Under the tank of a spraying drone a diaphragm pump hangs from a cross tube. This piece joins the two. Millimetres; x runs along the tube and y forward from the tube's axis.

- Two clamps on the tube have flat undersides, level with each other, with M4 screws at x = ±78, y = 17. The clamps reach to y = 23.
- Below: four rubber buffers, 8 across, with M3 studs at x = −2 and 36, y = 14 and 40. Locknuts go on top.
- The pump weighs 0.32 kg and runs at 3,000 rpm (50 Hz). The mount shouldn't resonate near that.
- A tank outlet comes down to 16.5 above the clamps' undersides, near x = 0, y = 25.
- Spray residue and washing.
- 150 a year.

Only two screws 156 mm apart hold this piece, so stiffness matters more than strength. A flat 62 mm strip of 1.5 mm aluminium would sag about 0.2 mm under the pump, which puts it near 35 Hz, uncomfortably close to the pump's 50 Hz.

Turning up one long edge helps for a few grams, but doesn't cure that alone. A lip 10 mm high makes the section some twenty times stiffer in bending, which would give around 160 Hz if the pump hung right under the bend. It hangs 24 mm behind it, so the tray also twists: that adds 0.035 mm of sag to 0.01 mm from bending, and a pump bolted hard to the tray would sit at around 75 Hz. Ordinary rubber buffers of this size, some 20 N/mm each, bring that down to about 55 Hz, too close to the pump's 50 Hz. So the buffers must be soft ones, of 1.5 N/mm each at most, before the pump is hung: on the four together it then bounces at about 21 Hz, well below its speed, and the tray can stay as drawn.

The lip is in nobody's way. It stands 8.5 mm above the sheet's top face, well below the tank outlet, and it lies at the front edge, clear of clamps and nuts.

The blank is laser cut with its six holes and bent once. 5052 is chosen because it takes an inside radius equal to its thickness, 1.5 mm, without cracking. Powder coat keeps the residue off the metal. The tray is 176 mm long, which leaves 10 mm beyond each clamp screw.

The part in OpenSCAD (millimetres):

```openscad
// Pump tray. Its underside lies at z = 0, with the lip upward. Here y runs backward and the cross tube's axis is at y = 60, so the brief's y is 60 less this one.

$fn = 96;
eps = 0.01;

CLEAR_3 = 3.4;
CLEAR_4 = 4.5;
LEG_Y = 60;
CLAMP_SCREW_X = 17;
PUMP_TRAY_T = 1.5;
PUMP_TRAY_L = 176;
PUMP_TRAY_Y = [8, 70];
PUMP_TRAY_LIP = 10;
PUMP_CLAMP_X = 78;
PUMP_X = 17;
PUMP_Y = 33;
PUMP_SCREWS = [for (sx = [1, -1], sy = [1, -1]) [sx * 19, sy * 13]];

t = PUMP_TRAY_T;
front = PUMP_TRAY_Y[0];
back = PUMP_TRAY_Y[1];

function arc(centre, r, from, to, steps = $fn / 4) =
    [for (i = [0:steps])
        let (a = from + (to - from) * i / steps)
        centre + r * [cos(a), sin(a)]];

module drilled(d, places, thickness) {
    for (p = places)
        translate([p[0], p[1], -eps])
            cylinder(d = d, h = thickness + 2 * eps);
}

module section() {
    bend = [front + 2 * t, 2 * t];
    polygon(concat(
        [[back, 0], [back, t]],
        arc(bend, t, 270, 180),
        [[front + t, PUMP_TRAY_LIP], [front, PUMP_TRAY_LIP]],
        arc(bend, 2 * t, 180, 270)
    ));
}

module tray() {
    difference() {
        rotate([90, 0, 90])
            linear_extrude(height = PUMP_TRAY_L, center = true)
                section();
        drilled(CLEAR_3, [for (s = PUMP_SCREWS) [PUMP_X, PUMP_Y] + s], t);
        drilled(CLEAR_4, [for (s = [1, -1]) [s * PUMP_CLAMP_X, LEG_Y - CLAMP_SCREW_X]], t);
    }
}

tray();
```
